- Needed: 800 a year, the body-side half of a robot's left forearm skin.
- Datum: elbow centre, arm hanging; x away from the body, y to the rear, z up.
- Forearm bracket: 22 wide, from a disc 27 across on the elbow's axis down to the wrist drive; face at x -35, with M2.5 threads at y 0, z -22 and -54.
- Other half: meets at x 0; 2.9 mm screws go from this side into its posts at (y, z) = (-29, -70), (-27, -108), (32, -42) and (27, -108).
- Elbow drum: radius 29 round y -5, from x -28 to 33. The elbow folds 100 degrees forward, and the upper arm (radius 29 at its end at z 24, and 35 at z 32) then lies against the forearm's front.
- Wrist drive: z -67 to -128, a drum of radius 16.5 on the arm's axis, with screw columns of radius 2.4 at x -11.8, y ±13.6. These radii are at z -119; the case widens by 0.6 degrees toward the elbow.
- The hand turns below z -128.
- Load: a visitor's grip, up to 70 N before the elbow slips.
- Room: 50 from the arm's axis.

Visitors see the outer side, so every screw goes in from this half, which faces the body. The moulding opens toward the body too, and its six wells follow the pull. It is ABS with a 2 mm wall.

The two M2.5 screws into the bracket sit near the elbow, so a grip near the wrist would pry at them through thin plastic. Near the wrist, at z -115.5, a rib therefore reaches in and closes round the wrist drive with 0.11 mm of play. The grip passes into the metal case, and the screws only locate the cover.

The skin is a slightly swollen cone, 44.3 mm in radius at the elbow and 36.5 at z -118. It draws in to 33 and stops 1 mm above the hand.

At the front the cone is cut by a slope that runs down and forward from the elbow, which is where the folded upper arm comes to lie. A pocket open at the top, with its floor at z -38, lets the drum turn.

CAD program (CadQuery, mm):

```python
"""Left inner forearm cover."""

import math
import cadquery as cq

FAR = 1300  # past every piece
SEAM = 0.4
DRAFT = 0.7  # bosses and die-cast walls, degrees
LIMB_WALL = 2
CREASE, FEATHER = 25, 118  # degrees by which two faces turn at a corner that is rounded, and at an edge that is blunted
EDGE_R = 0.3
WELL = {2.5: (5.4, 8, 1.8), 2.9: (6.2, 9, 2)}  # screw: bore, outside, floor
WELL_HOLE = {2.5: 2.9, 2.9: 3.2}  # ISO 273 medium
CHEEK_CAP = 31
CAP_NOTCH = (2.2, 5)
ELBOW_T = 2.5
ELBOW_REAR = 28.5
FOREARM_ROWS, FOREARM_SWELL = [(45.5, 22), (36.5, -118), (33, -127)], 0.3
FOREARM_SIDE = [(52, 13), (-13, 17), (-17.5, 11), (-52, -96), (-52, -150), (52, -150)]
FOREARM_SCREWS, FOREARM_FIXES = [(-29, -70), (-27, -108), (32, -42), (27, -108)], (-22, -54)
CRADLE_Z, CRADLE_T, CRADLE_PLAY = -115.5, 0.9, 0.15  # a rib in each half closes round the wrist servo
ELBOW_GAP = 33.5
ELBOW_FLOOR = [(-60, -56), (-20, -38), (20, -38), (30.6, -26)]
GEAR_TEETH = 68
SERVO_MODULE, SERVO_LENGTH, SERVO_WALL = 0.4, 61, 1.7
SERVO_POCKET = SERVO_MODULE * (GEAR_TEETH + 2) / 2 + 0.8
SERVO_COLUMN, SERVO_COLUMN_R = (-11.8, 13.6), 2.4

ELBOW_HORN = ELBOW_REAR - SERVO_LENGTH
# foot of the well, screw, length; all wells run towards -x
FOREARM_JOINTS = [((0, y, z), 2.9, 45) for y, z in FOREARM_SCREWS]
FOREARM_WELLS = [((ELBOW_HORN - ELBOW_T, 0, z), 2.5, 16) for z in FOREARM_FIXES]


def tan(degrees):
    return math.tan(math.radians(degrees))


def rod(foot, d, low, high, lean=0):
    """A round bar towards -x, d across at its low end; lean widens it upward."""
    x, y, z = foot
    start, along = cq.Vector(x - low, y, z), cq.Vector(-1, 0, 0)
    if lean:
        return cq.Solid.makeCone(d / 2, d / 2 + (high - low) * tan(lean), high - low, start, along)
    return cq.Solid.makeCylinder(d / 2, high - low, start, along)


def well(foot, screw, long):
    """The outside of a screw well, whose floor stands on the foot."""
    return rod(foot, WELL[screw][1], 0, long, DRAFT)


def well_bore(foot, screw, long):
    bore, _, floor = WELL[screw]
    return rod(foot, bore, floor, long, DRAFT).fuse(rod(foot, WELL_HOLE[screw], -1, floor + 1))


def creases(body, inside=True, least=CREASE):
    """The edges at which two faces turn by more than least degrees: the inside corners, or the outside ones."""
    solid, found = body.val(), []
    for edge in body.edges().vals():
        faces = edge.ancestors(solid, "Face").Faces()
        if len(faces) != 2:
            continue
        middle = edge.positionAt(0.5)
        n, m = [face.normalAt(middle) for face in faces]
        # a small step out of one face and into the other stays in the material only at an inside corner
        if math.degrees(n.getAngle(m)) > least and solid.isInside(middle + (n - m) * 0.01) == inside:
            found.append(edge)
    return found


def off_bosses(edge, wells):
    """Whether the edge belongs to no well."""
    middle = edge.positionAt(0.5)
    return all(math.hypot(middle.y - y, middle.z - z) > 0.65 * WELL[screw][1] for (_, y, z), screw, _ in wells)


def well_mouths(body, wells):
    """The edges at which the wells break through a curved skin."""
    return [edge for edge in creases(body, False) if edge.geomType() != "CIRCLE" and not off_bosses(edge, wells)]


def forearm_cone(inset, past=0):
    (r0, z0), (r1, z1), (r2, z2) = FOREARM_ROWS
    swell = [(r0 + (r1 - r0) * k - inset + FOREARM_SWELL, z0 + (z1 - z0) * k) for k in (1 / 3, 2 / 3)]
    wrist = r2 - 1.08 * inset
    profile = (
        cq.Workplane("YZ")
        .moveTo(0, z0)
        .lineTo(r0 - inset, z0)
        .spline([*swell, (r1 - inset, z1 + 0.2 * inset)], includeCurrent=True)
        .lineTo(wrist, z2)
    )
    if past:
        profile = profile.lineTo(wrist, z2 - past)
    return profile.lineTo(0, z2 - past).close().revolve(360, (0, 0, 0), (0, 1, 0))


def forearm_body(inset):
    def section(x):
        return (
            cq.Workplane("YZ", origin=(x, 0, 0))
            .polyline(FOREARM_SIDE)
            .close()
            .offset2D(-inset - 0.01 - abs(x) * tan(1.2), "intersection")
            .val()
        )
    side = cq.Workplane(obj=cq.Solid.makeLoft([section(0), section(-48)])).mirror("YZ", union=True)
    return forearm_cone(inset, 12 * inset).intersect(side)


def elbow_gap(grow, half, draft):
    """The room for the elbow's drum and the folded upper arm; its floor is lower in the middle by draft."""
    def section(x):
        g = grow + draft * (1 - abs(x) / ELBOW_GAP)
        floor = [(y + g * (y > 0), z - 1.1 * g) for y, z in ELBOW_FLOOR]
        outline = [*floor, (floor[-1][0], 60), (floor[0][0], 60)]
        return cq.Wire.makePolygon([cq.Vector(x, y, z) for y, z in outline], close=True)
    return cq.Workplane(obj=cq.Solid.makeLoft([section(x) for x in (-half, 0, half)], True))


def wrist_cradle():
    """It hands a grip on the forearm to the servo's case, so that the covers' two screws only locate them."""
    grow = 40 * tan(0.5)
    side = [(x, CRADLE_Z + s * (CRADLE_T / 2 + grow * (x != 0))) for s in (1, -1) for x in (40 * s, 0, -40 * s)]
    rib = cq.Workplane("XZ").workplane(offset=-40).polyline(side).close().extrude(80)

    # the case on this side of the seam: a belt round the gear drum and two screw columns
    drum, column = SERVO_POCKET + SERVO_WALL + CRADLE_PLAY, SERVO_COLUMN_R + CRADLE_PLAY
    x, y = SERVO_COLUMN
    middle = math.atan2(y, x)
    turn = math.acos((drum - column) / math.hypot(x, y))
    first, last = middle - turn, middle + turn

    def on_drum(angle):
        return drum * math.cos(angle), drum * math.sin(angle)

    def on_column(side, angle):
        return x + column * math.cos(angle), side * y + column * math.sin(angle)

    case = (
        cq.Workplane("XY")
        .moveTo(*on_drum(first))
        .lineTo(*on_column(1, first))
        .threePointArc(on_column(1, middle), on_column(1, last))
        .lineTo(*on_drum(last))
        .threePointArc((-drum, 0), on_drum(-last))
        .lineTo(*on_column(-1, -last))
        .threePointArc(on_column(-1, -middle), on_column(-1, -first))
        .lineTo(*on_drum(-first))
        .threePointArc((drum, 0), on_drum(first))
        .close()
        .extrude(-FAR)
    )
    return rib.intersect(forearm_cone(LIMB_WALL / 2)).cut(case)


def forearm_cover(wells):
    # the bracket passes between the floor's two ribs
    between = (
        cq.Workplane("XY")
        .workplane(offset=-60)
        .polyline([(-60, -13.5), (0, -14.3), (60, -13.5), (60, 13.5), (0, 14.3), (-60, 13.5)])
        .close()
        .extrude(60)
    )
    floor = elbow_gap(2.3, 50, -0.4).cut(elbow_gap(0, 52, 0.4)).cut(between)
    back, knee = ELBOW_FLOOR[-1]

    room = forearm_body(LIMB_WALL).cut(floor)
    corners = [
        edge for edge in creases(room, False)
        if edge.positionAt(0.5).y > back + 1 and edge.positionAt(0.5).z > knee
    ]
    room = room.newObject(corners).fillet(LIMB_WALL / 2).cut(wrist_cradle())

    # what lies in the inner half of the skin, with its wells
    half = cq.Workplane("YZ", origin=(-SEAM / 2, 0, 0)).rect(2 * FAR, 2 * FAR).extrude(-FAR)
    bosses = cq.Compound.makeCompound([well(*w) for w in wells])
    bores = cq.Compound.makeCompound([well_bore(*w) for w in wells])
    cover = (
        forearm_body(0)
        .intersect(half.union(bosses))
        .cut(room.cut(bosses))
        .cut(bores)
        .cut(elbow_gap(0, ELBOW_GAP, 0.4))
    )

    rounded = []
    for edge in creases(cover):
        middle = edge.positionAt(0.5)
        cheek = middle.y < back - 10 and middle.z > knee
        cradle = abs(middle.z - CRADLE_Z) < LIMB_WALL
        if (cheek or cradle) and off_bosses(edge, wells):
            rounded.append(edge)
    cover = cover.newObject(rounded).fillet(LIMB_WALL / 2)

    # a round groove in the skin, which only suggests a cap on the joint
    d = CHEEK_CAP - 3
    groove = cq.Workplane("YZ").circle(d / 2 + 0.4).circle(d / 2 - 0.4).extrude(-FAR).cut(forearm_cone(0.5))
    notch = (
        cq.Workplane("YZ")
        .center(CHEEK_CAP / 2 - 1.5, 0)
        .rect(*CAP_NOTCH)
        .extrude(-FAR)
        .edges("|X")
        .fillet(0.4)
        .cut(forearm_cone(0.9))
    )
    return cover.cut(groove).cut(notch)


def make_left_inner_forearm_cover():
    cover = forearm_cover(FOREARM_JOINTS + FOREARM_WELLS)
    cover = cover.newObject(well_mouths(cover, FOREARM_JOINTS)).fillet(EDGE_R)
    return cover.newObject(creases(cover, False, FEATHER)).fillet(EDGE_R)


result = make_left_inner_forearm_cover()
```
